- Connects a gripper's sliding jaw to an exchangeable finger.
- Datum: the gripper's axis for radii, the jaw's top for heights.
- Jaw: 12 mm wide, from 17.5 to 35 mm radius, standing 5 mm above the gripper body. M4 threads at 20.5 and 29 mm radius.
- Finger: 12 mm square and 35 mm tall, its inner face at 33 mm radius and its back at 45 mm. Two M4 threads in the back, 8 and 20 mm above its foot.
- The workpiece pushes the finger outward with 490 N, 31 mm above its foot.
- The finger must be changed without losing the jaw's position.
- The jaw screws must stay in reach with the finger fitted.
- 2,400 a year.

The push is outward, so the part is an L whose upright stands behind the finger. The finger presses on metal, and its screws only hold it there. It is milled from 6061-T6 flat bar.

The upright is 15 mm thick and 16 mm wide. At the lower screw's counterbore, 490 × 23 / 319 gives 35 MPa; in the foot, just beyond the jaw, 490 × 37 / 384 gives 47 MPa.

A channel 12.12 mm wide and 2 mm deep keys the foot to the jaw. A lip hooks over the jaw's inner end and takes the outward force, so the M4 screws aren't sheared. A 6 mm cross slot clears the corner in front of the lip.

The foot is 12 mm high, which sinks the jaw screws' heads. Their counterbores end at 32.75 mm radius, just inside the finger, so a key reaches them.

The part in FreeCAD (millimetres):

```python
"""Finger base. Its upright backs the finger; a channel keys it to the jaw, and a lip hooks over the jaw's inner end. x is the radius; z = 0 on the jaw."""

import FreeCAD as App
import Part
from FreeCAD import Vector

CLEARANCE = {2: 2.4, 3: 3.4, 4: 4.5, 5: 5.5, 6: 6.6, 8: 9}
HEAD = {2: 3.8, 3: 5.5, 4: 7, 5: 8.5, 6: 10, 8: 13}
JAW_W = 12
JAW_R = 17.5
JAW_SCREWS = (20.5, 29)
FINGER_BASE_W, FINGER_BASE_H, FINGER_BASE_R, FINGER_KEY = 16, 12, (15, 60), 2
FINGER_L = 35
FINGER_R = (33, 45)
FINGER_SCREWS = (8, 20)
FINGER_CHANNEL, FINGER_SLOT = JAW_W + 0.12, 6
FINGER_GRIP = 6


def outward(d, z):
    return App.Placement(Vector(d / 2, 0, z), App.Rotation(Vector(0, 1, 0), 90))


def counterbored(places, m, depth, grip):
    """Like holes. Each place is a mouth, with z pointing out of the metal."""
    lead, end = 2, -depth - 0.6
    head = HEAD[m] + (1 if m > 4 else 0.5)
    tool = Part.makeCylinder(head / 2, depth - grip + lead, Vector(0, 0, grip - depth))
    tool = tool.fuse(Part.makeCylinder(CLEARANCE[m] / 2, -end, Vector(0, 0, end))).removeSplitter()
    return [tool.transformed(at.toMatrix()) for at in places]


def finger_screws(x, z=0):
    return [outward(2 * x, z + up) for up in FINGER_SCREWS]


def finger_base_holes():
    jaw_screws = [App.Placement(Vector(x, 0, FINGER_BASE_H), App.Rotation()) for x in JAW_SCREWS]
    return [
        *counterbored(jaw_screws, 4, FINGER_BASE_H, FINGER_GRIP),
        *counterbored(finger_screws(FINGER_BASE_R[1], FINGER_BASE_H), 4, FINGER_BASE_R[1] - FINGER_R[1], FINGER_GRIP),
    ]


(inner, outer), back, top = FINGER_BASE_R, FINGER_R[1], FINGER_BASE_H + FINGER_L
corners = [(inner, -FINGER_KEY), (outer, -FINGER_KEY), (outer, top), (back, top), (back, FINGER_BASE_H), (inner, FINGER_BASE_H)]
profile = Part.makePolygon([Vector(x, -FINGER_BASE_W / 2, z) for x, z in corners + corners[:1]])
base = Part.Face(profile).extrude(Vector(0, FINGER_BASE_W, 0))

channel = Part.makeBox(outer, FINGER_CHANNEL, FINGER_KEY, Vector(JAW_R, -FINGER_CHANNEL / 2, -FINGER_KEY))
slot = Part.makeBox(FINGER_SLOT, FINGER_BASE_W, FINGER_KEY, Vector(JAW_R, -FINGER_BASE_W / 2, -FINGER_KEY))
base = base.cut(channel.fuse(slot).removeSplitter())

for hole in finger_base_holes():
    base = base.cut(hole)

result = base.removeSplitter()
Part.show(result)
```
